- Gives a short prosthetic finger a soft, grippy palm side. The tip presses with about 2 N.
- Datum: the knuckle pin; fingertip at −z, palm at −y. The other two pins are at z = −28 and −47.
- All three bones have their palm face at y = −6 and are 12 mm deep, except the last, which thins to about 4 mm at its tip.
- First bone: 16 mm wide at z = −10, 14 mm at −22. Second: 14.5 mm at −35, 13.5 mm at −41. Last: 15 mm to z = −54, 12 mm at −65, 6 mm at its end, −70.
- Each bone has a recess in its palm face, 0.8 mm deep and 7.2 mm narrowing to 5.6 mm wide: z = −9.9 to −15.1, −35.9 to −39.6 and −55.4 to −65.1.
- Above the knuckle, a round head 11.8 mm in diameter, on an axis along y at z = 15, ends at y = −7.
- The joints bend 80°, 80° and 60° toward the palm and must stay free.
- A glove finger covers it with its inner face at y = −7. 80 a year.

The pad must follow three joints and stay put under a pinch, so it is one 1 mm strip of silicone, held at four places and free between them. Silicone grips, and bends with little force. One mould, parted along the strip, presses it, with a loose core for the thimble, which is peeled off it.

At the top a loop of 11.4 mm stretches over the 11.8 mm head. Two short cuffs hug the first and second bones, reaching 1 mm past the middle of their depth. They stay clear of the pins, so the bending joints don't pinch them. The bones' sides are flat where the cuffs end, so the cuffs don't lock on: the glove finger keeps them and their keys from lifting off, and without it they can come away. The last bone gets a closed thimble, because the pinch lands there. Cuffs and thimble are 0.03 mm a side smaller than the bones.

On the inner face, three tapered keys 0.8 mm thick drop into the bones' recesses with 0.1 mm of room. They take the pull along the finger, which a thin cuff alone would let creep.

Across the joints the strip is 8.4 mm wide, and its outer face lies at y = −7, level with the inside of the glove.

The part in CadQuery (millimetres):

```python
"""Short pad."""

import cadquery as cq

PLAY = 0.3
PAD_WALL = 1
KNUCKLE_LINK = 15
KNUCKLE_D = 11.8
BONES = {"long": (40, 23), "short": (28, 19)}
JOINT_R = 6
TIP_L = 23
BONE_W = {"proximal": 18, "middle": 16, "distal": 15}
CUSHION = {"proximal": (-10, 13), "middle": (-8, 7.5)}  # from a bone's own pin, and from the next
STRETCH, LOOP_STRETCH = 0.03, 0.2  # a side, where silicone grips as it is fitted


def both_halves(half):
    return half + [(-u, v) for u, v in half[::-1]]


def block(x, y, z):
    size = [b - a for a, b in (x, y, z)]
    return cq.Workplane("XY").box(*size, centered=False).translate((x[0], y[0], z[0]))


def bone_rows(kind, length=TIP_L):
    """z, width, front, back, corner radius."""
    r, end, w = JOINT_R, JOINT_R + PLAY - length, BONE_W[kind]
    return {"proximal": [(r, w, -r, r, 2.4), (-5, w, -r, r, 2.4), (-10, 16, -r, r, 2.4), (end, 14, -r, r, 2.4)],
            "middle": [(r, w, -r, r, 2.4), (-3, w, -r, r, 2.4), (-7, 14.5, -r, r, 2.4), (end, 13.5, -r, r, 2.4)],
            "distal": [(r, w, -r, r, 2.4), (-7, w, -r, r, 2.4), (-18, 12, -r, 4, 3), (-21.5, 10, -5, 2.4, 3), (-length, 6, -3.4, 0.6, 1.8)]}[kind]


def bone_body(rows, grown=0):
    sections = []
    for z, width, front, back, radius in rows:
        section = cq.Sketch().rect(width + 2 * grown, back - front + 2 * grown).vertices().fillet(radius + grown)
        height = z - grown if back < 3 else z
        sections.append(section.moved(cq.Location(cq.Vector(0, (front + back) / 2, height))))
    return cq.Workplane("XY").placeSketch(*sections).loft(ruled=True)


def cushion(top, bottom):
    """The key on the pad's inner face that fills the recess in a bone's palm side."""
    return (
        cq.Workplane("XZ", origin=(0, -JOINT_R - 0.5, 0))
        .polyline(both_halves([(3.5, top), (2.7, bottom)]))
        .close()
        .extrude(-1.3)
        .edges("|Y")
        .fillet(1.2)
    )


def cuff(rows, top, bottom, back):
    """The part of a pad that hugs one bone, as far round as y = back."""
    return (
        bone_body(rows, PAD_WALL)
        .intersect(block((-12, 12), (-9, back), (bottom, top)))
        .cut(bone_body(rows, -STRETCH))
    )


def thimble():
    return cuff(bone_rows("distal"), -8, -30, 9).union(cushion(-8.5, -18))


def finger_pad(size):
    first, second = BONES[size]
    palm = cq.Workplane("XZ", origin=(0, -JOINT_R, 0))
    strip = (
        palm.polyline(both_halves([(6.5, KNUCKLE_LINK - 3), (4.2, 5), (4.2, -first - second - 9)]))
        .close()
        .extrude(PAD_WALL)
        .edges(cq.selectors.BoxSelector((-5, -8, 4), (5, -5, 6)))
        .fillet(6)
    )

    # the loop that hangs on the knuckle link
    loop = cq.Workplane("XZ", origin=(0, -JOINT_R, KNUCKLE_LINK)).circle(KNUCKLE_D / 2 + 1.6).extrude(PAD_WALL)
    opening = (
        cq.Workplane("XZ", origin=(0, -JOINT_R + 1, KNUCKLE_LINK))
        .circle(KNUCKLE_D / 2 - LOOP_STRETCH)
        .extrude(PAD_WALL + 2)
    )
    pad = strip.union(loop).cut(opening)

    proximal = cuff(bone_rows("proximal", first), -11, 8 - first, 1).union(
        cushion(CUSHION["proximal"][0], CUSHION["proximal"][1] - first)
    )
    middle = cuff(bone_rows("middle", second), -7.5, 7 - second, 1).union(
        cushion(CUSHION["middle"][0], CUSHION["middle"][1] - second)
    )
    return (
        pad.union(proximal)
        .union(middle.translate((0, 0, -first)))
        .union(thimble().translate((0, 0, -first - second)))
    )


result = finger_pad("short")
```
